Bathers aim a hot tub jet by pushing its nozzle with a finger. Design that nozzle, which swivels about a fixed centre; take z rearward from there, in mm.

Behind it is a spherical polypropylene seat, 38.2 across, from z 1.5 back to a feed tube 21.4 wide, which reaches forward from the seat to z 6. Water and air leave it there, about 54 L/min of water, and the tube must stay clear at every angle. In front, polypropylene spring fingers press on the sphere, up to radius 16.2 at z −8.7. Further forward it passes a round opening in the face, radius 16.8 at z −12.9, whose edge has to stop it at 18° of tilt. The face's front plane is at z −45.5, and nothing may pass it.

Users may pull or push it with 100 N. It sits in chlorinated water up to 40 °C, and 100,000 are needed a year.

The opening fixes the spout: to touch at 18° its radius is (16.8 − 12.9 × tan 18°) × cos 18° = 12 mm. It reaches z −38, which leaves 6 mm to the front plane at full tilt and still gives a finger something to push.

I mould it in ABS, which is stiff, keeps a round ball, and rubs on polypropylene as an unlike plastic. The 38 mm ball is hollow and cut open at z 9.5. Its wall is 3.5 mm as far back as the equator; behind that the inside runs on almost straight, and the wall thins to 0.85 mm at the mouth. At full tilt the rim of that mouth still clears the feed tube. The bore narrows from 19.2 to 18.4 mm toward the tip, so one core pin draws out rearward.

The mould parts at the equator, on a band sunk 0.1 mm so that the line never touches the seats. The gate's scar sits in a flat there. The tip is rounded to 1 mm for fingers. The corner where spout meets ball is left sharp; a 100 N pull puts only 0.6 MPa on the 163 mm² there. A sideways push of 100 N on the tip, with the spout against its stop, is worse: it bends the corner with at most 100 × (38 − 14.7) = 2330 N·mm, which on a section modulus of 800 mm³ is 2.9 MPa. Even if the sharp corner triples that, 9 MPa is far below the 40 MPa or so that ABS bears.

CAD program (CadQuery, mm):

```python
"""Eyeball."""

from math import cos, radians, sin, sqrt
import cadquery as cq

EASE = 0.1
GATE_AT = 180
BALL_R = 19
BALL_WALL = 3.5
BALL_BACK = 9.5
BALL_FLAT = 0.1
BALL_GATE = 0.4
SPOUT_R, SPOUT_WALL, SPOUT_L, TIP_BORE, TIP_ROUND = 12, 2.4, 38, 9.2, 1


def polar(radius, angle, centre=(0, 0)):
    return centre[0] + radius * cos(radians(angle)), centre[1] + radius * sin(radians(angle))


def leg(radius, side):
    """The other side of a right triangle in a sphere."""
    return sqrt(radius**2 - side**2)


def gate_flat(radius, z):
    """Cuts a flat in which a gate's scar lies sunk, with draft both ways from the parting at z."""
    return (
        cq.Workplane("XZ")
        .polyline([(radius, z), (radius - 2 * EASE, z + 6), (radius + 2, z + 6), (radius + 2, z - 6), (radius - 2 * EASE, z - 6)])
        .close()
        .extrude(12, both=True)
        .rotate((0, 0, 0), (0, 0, 1), GATE_AT)
    )


inner, flat, bore, neck = BALL_R - BALL_WALL, BALL_R - BALL_FLAT, SPOUT_R - SPOUT_WALL, -leg(BALL_R, SPOUT_R)
eyeball = (
    cq.Workplane("XZ")
    .moveTo(TIP_BORE, -SPOUT_L)
    .lineTo(TIP_BORE + SPOUT_WALL, -SPOUT_L)
    .lineTo(SPOUT_R, neck)  # spout
    .radiusArc((flat, -leg(BALL_R, flat)), -BALL_R)
    .lineTo(flat, leg(BALL_R, flat))  # ball, with a flat that keeps the parting line off the seats
    .radiusArc((leg(BALL_R, BALL_BACK), BALL_BACK), -BALL_R)
    .lineTo(inner + EASE, BALL_BACK)
    .lineTo(*polar(inner, -2))
    .radiusArc((bore, -leg(inner, bore)), inner)
    .close()
    .revolve(360, (0, 0, 0), (0, 1, 0))
)
eyeball = eyeball.edges(cq.selectors.NearestToPointSelector((0, 0, -leg(inner, bore)))).fillet(4)  # bell mouth
eyeball = eyeball.faces("<Z").edges().fillet(TIP_ROUND)
eyeball = eyeball.faces(">Z").edges(cq.selectors.RadiusNthSelector(-1)).fillet(0.4)

result = eyeball.cut(gate_flat(BALL_R - BALL_GATE, 0))
```
